Left half of a greased toy gearbox. Datum: output shaft axis on the parting plane; x rearward, y up, z outward.

The right half is fixed. It holds gear pins of Ø2 at (−32.5, 9.5) and Ø3 at (−22.1, 0.8) and (−10.8, 8.1), ending at z = 9. Their gears end at z = 1.5, 1.4 and 4.2; gears reach 11 mm from their axes. It has Ø2.4 × 8 pegs at (−10.5, 21.8) and (9.9, −11.8), and takes 2.9 × 19 tapping screws at (−46.9, 12), (10.9, 15) and (−40.5, −11).

The 3 mm output shaft runs in Ø4 × 2.5 eyelets with 0.5 mm rims. Its clutch ends at z = 6.5; a hook guide starts at z = 16.2. The motor, 20.1 × 15.1 × 25, lies forward of x = −44.5 at y = −2.5; its Ø6.1 × 1.6 boss and a Ø7 worm point rearward, as far as x = −28.5. A table at y = −15 takes a 2.9 screw at x = −22.5, z = 15.5. Pin load: 40 N. 20,000 yearly.

So many bosses, seats and sockets in one piece call for injection moulding. ABS with 1.6 mm walls is enough: the most loaded pin bears on 3 × 3.8 mm between the bore's chamfer and its own, so 40 N makes about 3.5 MPa.

The gears end at different depths, so each boss has its own height and stops 0.2 mm short of its gear. The pin bores are at least 0.05 mm wider than the pins, because the right half already holds these. The peg holes are chamfered, and the pegs lead this half on before it meets the pins.

Two eyelets carry the output shaft. The inner one's rim faces the clutch with 0.2 mm play. The outer one sits in a boss that reaches out to z = 15.5, as close to the outside load as the hook guide allows.

A half socket 11 mm long holds the motor, and an arm with a hook 1.5 mm deep catches behind its end. An ear on the flank takes the table's screw.

The model, in CadQuery:

```python
"""Lift case left. x points rearward, y up, z outward from the parting plane; the output shaft's axis, the brief's datum, lies here at CRANK_AXIS, (117.5, 50)."""

import math
import cadquery as cq

HOLE = 3.2
DRAFT = 0.6
PLAY, END_PLAY = 0.1, 0.2
SHAFT_D = 3
TAPPING_CLEAR = 3.1  # holes for tapping screws
LEAD_IN = 0.4
PLATE_T = 3
DECK_UNDER = 12
DECK_TOP = DECK_UNDER + PLATE_T
STAND_H = 20
STAND_LEG_U = 95
STAND_TOP = DECK_TOP + STAND_H
CRANK_AXIS = (117.5, 50)
MODULE = 0.5
SMALL_Z = 12
BIG_Z = 42
WORM_WHEEL_Z = 36
GEAR_SPAN = MODULE * (SMALL_Z + BIG_Z) / 2
GEAR_HUB_H = 0.5
GEAR_FACE = 2
SMALL_FACE = 5.4
GEAR_L = GEAR_HUB_H + GEAR_FACE + SMALL_FACE
WORM_D = 6
WORM_PIN_D = 2
CLUTCH_FLOOR = 1.3
CLUTCH_DEEP = 6
EYELET_D = 4
EYELET_L = 2.5
EYELET_RIM_T = 0.5
EYELET_SEAT, EYELET_BOSS_D = EYELET_D - 0.06, 7.6
MOTOR_D = 20.1
MOTOR_FLATS = 15.1
MOTOR_L = 25
MOTOR_BOSS_D = 6.1
CASE_WALL, CRADLE_L, CLIP_W, CLIP_HOOK = 1.6, 11, 6, 1.5
SOCKET_FLOOR = 1.2
EAR_W = 7.4
LIFT_FRONT, LIFT_REAR, LIFT_TOP, LIFT_Y, LIFT_BEVEL = 73, 130.6, 71.3, 10.5, 6
LIFT_MOTOR_W = 47.5
WORM_AXIS = (85, LIFT_MOTOR_W + (WORM_D + MODULE * WORM_WHEEL_Z) / 2)
THIRD_GEAR_HEADING = 143
GEAR_PIN_L, PIN_END_Y = 20, 11  # a light press stands the pins upright in the right half; both halves bear them
WORM_WHEEL_Y, LIFT_SECOND_Y, LIFT_THIRD_Y, CLUTCH_GEAR_Y = -1.5, 6.5, 3.7, 3.7
CLUTCH_GEAR_HUB_L = 2.9
CLUTCH_Y = CLUTCH_GEAR_Y - CLUTCH_GEAR_HUB_L - CLUTCH_FLOOR
LIFT_EYELET_Y = CLUTCH_DEEP - CLUTCH_Y + END_PLAY + EYELET_RIM_T
LIFT_SCREWS = ((70.6, 62), (128.4, 65), (77, 39))
LIFT_BOSS_D, LIFT_EAR_Y, LIFT_EAR_T, LIFT_BEARING_Y = 6.4, 15.5, 2, 15.5
LIFT_PEGS, LIFT_PEG_D, LIFT_PEG_L, LIFT_PEG_POST_D = ((107, 71.8), (127.4, 38.2)), 2.4, 8, 5
LIFT_RIBS, LIFT_RIB_W, LIFT_RIB_H = ((81, 70), (110, 48)), 1.6, 1  # each rib's place and its upper end
LIFT_PAD, LIFT_PAD_Y = (81, 103), 6


def slope(height):
    return abs(height) * math.tan(math.radians(DRAFT))


def polar(start, length, angle):
    return start[0] + length * math.cos(math.radians(angle)), start[1] + length * math.sin(math.radians(angle))


def heading(a, b):
    return math.degrees(math.atan2(b[1] - a[1], b[0] - a[0]))


def meet(a, from_a, b, from_b):
    """The pin that lies at these distances from a and b, left of the line from a to b."""
    span = math.dist(a, b)
    return polar(a, from_a, heading(a, b) + math.degrees(math.acos((from_a**2 + span**2 - from_b**2) / (2 * from_a * span))))


LIFT_THIRD_AXIS = polar(CRANK_AXIS, GEAR_SPAN, THIRD_GEAR_HEADING)
LIFT_SECOND_AXIS = meet(LIFT_THIRD_AXIS, GEAR_SPAN, WORM_AXIS, GEAR_SPAN)


def oblong(x0, x1, y0, y1, z):
    return cq.Wire.makePolygon([cq.Vector(x, y, z) for x, y in ((x0, y0), (x1, y0), (x1, y1), (x0, y1))], close=True)


def block(x0, x1, y0, y1, root, tip, flat=""):
    """A pad or pocket that narrows by the draft from z = root to z = tip; the sides named in flat (x, X, y, Y) stay upright."""
    (x0, x1), (y0, y1) = sorted((x0, x1)), sorted((y0, y1))
    a, b, c, d = (0 if side in flat else slope(tip - root) for side in "xXyY")
    ends = [oblong(x0, x1, y0, y1, root), oblong(x0 + a, x1 - b, y0 + c, y1 - d, tip)]
    return cq.Workplane(obj=cq.Solid.makeLoft(ends, True))


def cones(places, root_r, tip_r, root, tip):
    solid = cq.Solid.makeCone(root_r, tip_r, abs(tip - root), cq.Vector(0, 0, root), cq.Vector(0, 0, tip - root))
    return cq.Workplane("XY").pushPoints(places).eachpoint(lambda loc: solid.moved(loc))


def post(places, d, root, tip):
    """Round posts, d across at z = root, that narrow toward z = tip."""
    return cones(places, d / 2, d / 2 - slope(tip - root), root, tip)


def bore(places, d, floor, mouth, draft=False):
    """Holes, d across at z = floor; long ones widen toward z = mouth."""
    if draft:
        return post(places, d + 2 * slope(mouth - floor), mouth, floor)
    return cq.Workplane("XY", origin=(0, 0, floor)).pushPoints(places).circle(d / 2).extrude(mouth - floor)


def lead_in(places, d, mouth, way, size=LEAD_IN):
    """Chamfers on holes of d that run from z = mouth upward (way 1) or downward (-1)."""
    return cones(places, d / 2 + size, d / 2 - size, mouth, mouth + way * 2 * size)


def motor_room(root, way, y, z, grown, start, stop):
    """The half of the motor's shape that lies beyond z, grown all round, between start and stop."""
    return (
        cq.Workplane("YZ", origin=(root, y, z))
        .circle(MOTOR_D / 2 + grown)
        .extrude(way * MOTOR_L)
        .intersect(block(start, stop, y - MOTOR_D, y + MOTOR_D, z, z + MOTOR_FLATS / 2 + grown))
    )


def motor_cradle(body, face, way, y, z):
    """A half socket for the motor whose front lies at x = face, and an arm that hooks behind its end cap."""
    flat, end = z + MOTOR_FLATS / 2 + 0.05, face + way * (MOTOR_L + PLAY)
    root = face - way * CASE_WALL / 2
    return (
        body.union(motor_room(root, way, y, z, 0.05 + CASE_WALL, root, face + way * CRADLE_L))
        .cut(motor_room(root, way, y, z, 0.05, face - way * slope(flat - z), end))
        .union(block(face, end + way * CASE_WALL, y - CLIP_W / 2, y + CLIP_W / 2, flat, flat + CASE_WALL, flat="xXyY"))
        .union(block(end, end + way * CASE_WALL, y - CLIP_W / 2, y + CLIP_W / 2, flat, flat - CLIP_HOOK))
        .cut(cq.Workplane("YZ", origin=(face, y, z)).circle((MOTOR_BOSS_D + 0.1) / 2).extrude(-way * (CASE_WALL + 0.4)))
    )


def eyelet_seat(body, centre, mouth, way):
    return body.cut(bore([centre], EYELET_SEAT, mouth + way * EYELET_L, mouth)).cut(lead_in([centre], EYELET_SEAT, mouth, way, 0.3))


def lift_case_body(wall):
    """The outer shape of a half, or the room inside a wall of this thickness; the outer bottom has no draft."""
    depth, levels = LIFT_Y - wall, []
    for z in (0, depth):
        inset = wall + slope(z)
        front, rear, low, top, cut = LIFT_FRONT + inset, LIFT_REAR - inset, STAND_TOP + (inset if wall else 0), LIFT_TOP - inset, LIFT_BEVEL - 0.55 * inset
        corners = ((front, low), (rear, low), (rear, top), (front + cut, top), (front, top - cut))
        level = cq.Wire.makePolygon([cq.Vector(x, y, z) for x, y in corners], close=True)
        levels.append(level.fillet2D(2.6 - wall, level.Vertices()))
    return cq.Workplane(obj=cq.Solid.makeLoft(levels, True))


inner = LIFT_Y - CASE_WALL
tips = (-WORM_WHEEL_Y, GEAR_L - LIFT_SECOND_Y, GEAR_L - LIFT_THIRD_Y)
pins = zip((WORM_AXIS, LIFT_SECOND_AXIS, LIFT_THIRD_AXIS), (WORM_PIN_D, SHAFT_D, SHAFT_D), (2.8, 2.3, 2.1), [tip + END_PLAY for tip in tips])
seat = LIFT_EYELET_Y

# screwed to the table, whose top is at STAND_TOP
ear = (
    cq.Workplane("XZ", origin=(STAND_LEG_U, STAND_TOP, LIFT_EAR_Y))
    .moveTo(0.5 - EAR_W / 2, 0)
    .threePointArc((0, EAR_W / 2 - 0.5), (EAR_W / 2 - 0.5, 0))
    .lineTo(EAR_W / 2 + 1, LIFT_Y - LIFT_EAR_Y)
    .lineTo(-EAR_W / 2 - 1, LIFT_Y - LIFT_EAR_Y)
    .close()
    .moveTo(0, 0)
    .circle(TAPPING_CLEAR / 2)
    .extrude(-LIFT_EAR_T)
    .intersect(block(LIFT_FRONT, LIFT_REAR, STAND_TOP, STAND_TOP + LIFT_EAR_T, LIFT_Y, LIFT_EAR_Y + EAR_W, flat="y"))
)

part = (
    lift_case_body(0)
    .union(post(LIFT_SCREWS, LIFT_BOSS_D, 0, LIFT_Y))
    .union(post(LIFT_PEGS, LIFT_PEG_POST_D, 0, LIFT_Y))
    .union(block(*LIFT_PAD, LIFT_TOP - 1, LIFT_TOP + LIFT_RIB_H, 0, LIFT_PAD_Y))
)
for u, end in LIFT_RIBS:
    part = part.union(block(u - LIFT_RIB_W / 2, u + LIFT_RIB_W / 2, STAND_TOP + 0.5, end, LIFT_Y, LIFT_Y + LIFT_RIB_H))
part = (
    part.cut(lift_case_body(CASE_WALL))
    .union(post(LIFT_SCREWS, LIFT_BOSS_D - 0.3, inner, 0))
    .union(post(LIFT_PEGS, LIFT_PEG_POST_D - 0.3, inner, 0))
    .union(post([CRANK_AXIS], EYELET_D + 2.8, inner, seat))
    .union(post([CRANK_AXIS], EYELET_BOSS_D, LIFT_Y, LIFT_BEARING_Y))  # carries the output shaft close to its outside load
)
part = motor_cradle(part, LIFT_FRONT, -1, LIFT_MOTOR_W, 0)
part = part.union(ear)
for centre, d, boss, tip in pins:
    part = (
        part.union(post([centre], d + boss, inner, tip))
        .union(post([centre], d + 2.6, LIFT_Y, PIN_END_Y + SOCKET_FLOOR))
        .cut(bore([centre], d + 0.05, GEAR_PIN_L - PIN_END_Y + END_PLAY, tip, draft=True))
        .cut(bore([centre], d, LIFT_Y, PIN_END_Y + SOCKET_FLOOR))
        .cut(lead_in([centre], d, tip, 1, LEAD_IN + 0.15))
    )
part = eyelet_seat(part, CRANK_AXIS, seat, 1)
part = eyelet_seat(part, CRANK_AXIS, LIFT_BEARING_Y, -1)
part = (
    part.cut(bore([CRANK_AXIS], HOLE + 0.2, seat, LIFT_BEARING_Y, draft=True))
    .cut(bore(LIFT_SCREWS, TAPPING_CLEAR, LIFT_Y, 0, draft=True))
    .cut(post(LIFT_PEGS, LIFT_PEG_D + 0.1, 0, LIFT_PEG_L + 0.4))
    .cut(lead_in(LIFT_PEGS, LIFT_PEG_D + 0.1, 0, 1))
)

result = part
```
